This part times a metronome's bell. It turns 15° a beat, top toward the front: 3.8° while the wheel pushes the pendulum, then 11.2° running free. It must do its lifting while that runs free: the wheel has 3.1 N mm when the spring is fully wound, and only 1.4 when it is run down.

Measure outward from the frame cheek's outer face. The shaft has a hexagon 4 mm across flats from 0.1 to 10.1 mm, then a 6 mm head, 1.5 mm long. The part goes on from the cheek end. With a hexagon corner or flat straight up, the wheel is 1.7° into its push.

A striker's nose, 2.6 mm wide, waits 11.3 mm below the axis. It needs about 1.1 mm of lift against up to 0.3 N, then a sudden release, and is dragged 0.9 mm along while lifted. Its tracks have edges at 5.3, 8.6, 12.0, 15.4, 18.8 and 22.2 mm: off, then every 6th, 4th, 3rd and 2nd beat.

The bell comes within 13.7 mm of the axis. 50,000 a year.

One turn is 24 beats, so the four rings need 4, 6, 8 and 12 cams. I mould them on a cup of acetal, 11 mm in radius with a 1.5 mm wall. The cup is open at the outer end and houses the shaft's head.

Cams are 1.4 mm high, which lifts the nose 1.1 mm and leaves 1.3 mm to the bell. Each is 13° long. It lifts nearly all the way in the free part of the beat before, holds through the push and drops 7° into the bell's beat, when the wheel is free again. While held, the nose still rubs: at 0.3 N and a friction of 0.2, 0.3 × 0.2 × 12.4 = 0.7 N mm is lost from the push. About 0.1 mm of the lift also falls in the push, against the brief, because the shoulder flattens out only 4° before the drop. Over the push's 3.8°, or 0.067 rad, that takes another 0.1 × 0.3 / 0.067 = 0.4 N mm on average. Together they take about four fifths of what a run-down spring gives the wheel. Before the mould is cut, a machined drum must show that the pendulum keeps swinging on the 2 ring until the spring is run down. If it stops, the striker's springy waist must be narrower, which cuts both losses but also softens the blow on the bell. The leading shoulder has a 1.8 mm radius, so the slope flattens as the striker's force grows.

The 6 and 4 rings start one beat after the others. Cams that share a beat then lie only on neighbouring rings and merge, leaving 22.

The mould parts at 15.4 mm, and the cams taper away from there. Two cams on the 6 ring and eight on the 2 ring stand alone, one track away from that line, and a flat parting would lock them in. Beside each of them the parting line must step to the cam's near end, at 12.0 or 18.8 mm. The cup's draft runs 0.04 mm the wrong way under these steps, which acetal springs over. The hexagon hole is 0.04 mm tight; all six positions time alike.

The part in FreeCAD (millimetres):

```python
"""Bell drum. It is pushed on over the pivot, up to the shaft's head. Each cam flattens as the striker's force grows, so a run-down spring still lifts it.
The shaft's axis is z. The cheek's outer face is at z = -14.6, and outward is -z; y points up and x to the rear."""

import FreeCAD as App
import Part
from FreeCAD import Vector
from math import cos, degrees, radians, sin, tan

DRAFT = 0.6
LEAN, ROD_Y = 4, -38.55
PIVOT_Z = 59
TEETH = 12
WHEEL_R = 18
WHEEL_T = 1.8
WHEEL_AT = 28
TOOTH_GAP = 3
RAMP_W, RAMP_H, RAMP_LAND = 1.55, 1.2, 0.15
DRUM_AF = 4
DRUM_SEAT = 10
DRUM_GAP = 0.3
FLOAT = 0.08  # on each side of the left cheek
TIGHT = 0.04  # of plastic pieces pushed on steel
BEAT = 180 / TEETH
SHEET = 1.6
CHEEK_L = -13
LEVER_AT = (-30, 14)
STEP = 7.5
BARS = [(6, 1), (4, 1), (3, 0), (2, 0)]  # beats to a bar and first cam of each ring
DRUM_R, DRUM_WALL, CAM_H, CAM_DWELL, CAM_ARC = 11, 1.5, 1.4, 7, 13
CAM_TOP, CAM_ROUND = 10, 1.8  # degrees from a cam's drop to its shoulder, and the shoulder's radius
NOSE_DRAG = 0.9
Z = Vector(0, 0, 1)


def polar(r, angle):
    return r * cos(radians(angle)), r * sin(radians(angle))


def turned(corners, angle):
    c, s = polar(1, angle)
    return [(x * c - y * s, x * s + y * c) for x, y in corners]


def by_staff(along, up):
    """(y, z) of a point given along the pendulum shaft and up the rod."""
    y, z = turned([(along, up)], -LEAN)[0]
    return ROD_Y + y, PIVOT_Z + z


def flat(points):
    """A plane face with these corners."""
    return Part.Face(Part.makePolygon(points + points[:1]))


def lathed(profile):
    """Revolves corners (r, z) about z."""
    return flat([Vector(r, 0, z) for r, z in profile]).revolve(Vector(0, 0, 0), Z, 360)


def hexagon(af, z0, z1):
    """A six-sided prism on z."""
    r = af / cos(radians(30)) / 2
    return flat([Vector(*polar(r, 60 * i), z0) for i in range(6)]).extrude(Z * (z1 - z0))


WHEEL_Y = by_staff(WHEEL_AT, -WHEEL_R - TOOTH_GAP)[0]
ON_RAMP = RAMP_H * (RAMP_W - WHEEL_T / 2) / (RAMP_W - RAMP_LAND) - 0.02  # at mid swing a tooth is this far down the first pallet's ramp
NOSE_ARM = (LEVER_AT[1] - WHEEL_Y) / cos(radians(STEP))
OFF = STEP * (len(BARS) + 1) / 2
RING_X = [LEVER_AT[0] + NOSE_ARM * sin(radians(OFF - STEP * (k - 0.5))) for k in range(len(BARS) + 2)]  # edges of the five tracks
DRUM_PARTING = RING_X[3]
JOURNAL = (CHEEK_L - SHEET - FLOAT, CHEEK_L + FLOAT)
DRUM_HEX = (JOURNAL[0] - DRUM_SEAT, JOURNAL[0])


def cams():
    """(angle of the drop, from x, to x) of each cam; rings that share a beat share one cam.
    A cam lifts the nose while the wheel runs free before the bell's beat, dwells through the impulse, and lets go as the wheel runs free again."""
    drop = 270 + degrees(NOSE_DRAG / (DRUM_R + CAM_H) + ON_RAMP / WHEEL_R) - CAM_DWELL
    rings = [[k for k, (bar, first) in enumerate(BARS, 1) if beat % bar == first] for beat in range(2 * TEETH)]
    return [(drop - beat * BEAT, RING_X[max(on) + 1], RING_X[min(on)]) for beat, on in enumerate(rings) if on]


def cam_solid(angle, z0, z1):
    """A cam with its shoulder rounded, narrowing from z0 to z1."""
    corners = [
        Vector(*polar(DRUM_R + h, angle + a), 0)
        for h, a in ((-0.5, 0), (CAM_H, 0), (CAM_H, CAM_TOP), (0.1, CAM_ARC), (-0.5, CAM_ARC))
    ]
    inward = [Z.cross(q - p).normalize() for p, q in zip(corners, corners[1:] + corners[:1])]

    def inset(i, d):
        """Corner i, with both of its sides moved in by d."""
        a, b = inward[i - 1], inward[i]
        return corners[i] + (a + b) * (d / (1 + a.dot(b)))

    def section(z, d):
        """Outline at z, moved in by d, with the shoulder's sector left out."""
        centre, r = inset(2, CAM_ROUND), CAM_ROUND - d
        points = [
            inset(0, d),
            inset(1, d),
            centre - inward[1] * r,
            centre,
            centre - inward[2] * r,
            inset(3, d),
            inset(4, d),
        ]
        return [p + Z * z for p in points]

    wide = section(z0, 0)
    narrow = section(z1, abs(z1 - z0) * tan(radians(DRAFT)))
    sides = [flat([wide[i - 1], wide[i], narrow[i], narrow[i - 1]]) for i in range(len(wide))]
    body = Part.Solid(Part.Shell([flat(wide), flat(narrow)] + sides))
    turn = degrees(inward[1].getAngle(inward[2]))
    shoulder = flat([wide[3], narrow[3], narrow[2], wide[2]]).revolve(wide[3], Z, turn)
    return body.fuse(shoulder)


right, left, end, hub = RING_X[0], RING_X[-1], DRUM_HEX[0], DRUM_HEX[1] - DRUM_GAP
drum = lathed([
    (0, hub),
    (3.6, hub),
    (3.75, right),
    (DRUM_R - 0.11, right),
    (DRUM_R, DRUM_PARTING),
    (DRUM_R - 0.07, left),
    (DRUM_R - DRUM_WALL + 0.1, left),
    (DRUM_R - DRUM_WALL - 0.1, right - DRUM_WALL),
    (3.7, right - DRUM_WALL),
    (3.6, end),
    (0, end),
])
drum = drum.cut(hexagon(DRUM_AF - TIGHT, *DRUM_HEX))
for angle, x0, x1 in cams():
    widest = min(max(DRUM_PARTING, x0), x1)
    for face in (x for x in (x0, x1) if x != widest):
        drum = drum.fuse(cam_solid(angle, widest, face))

result = drum.removeSplitter()
Part.show(result)
```
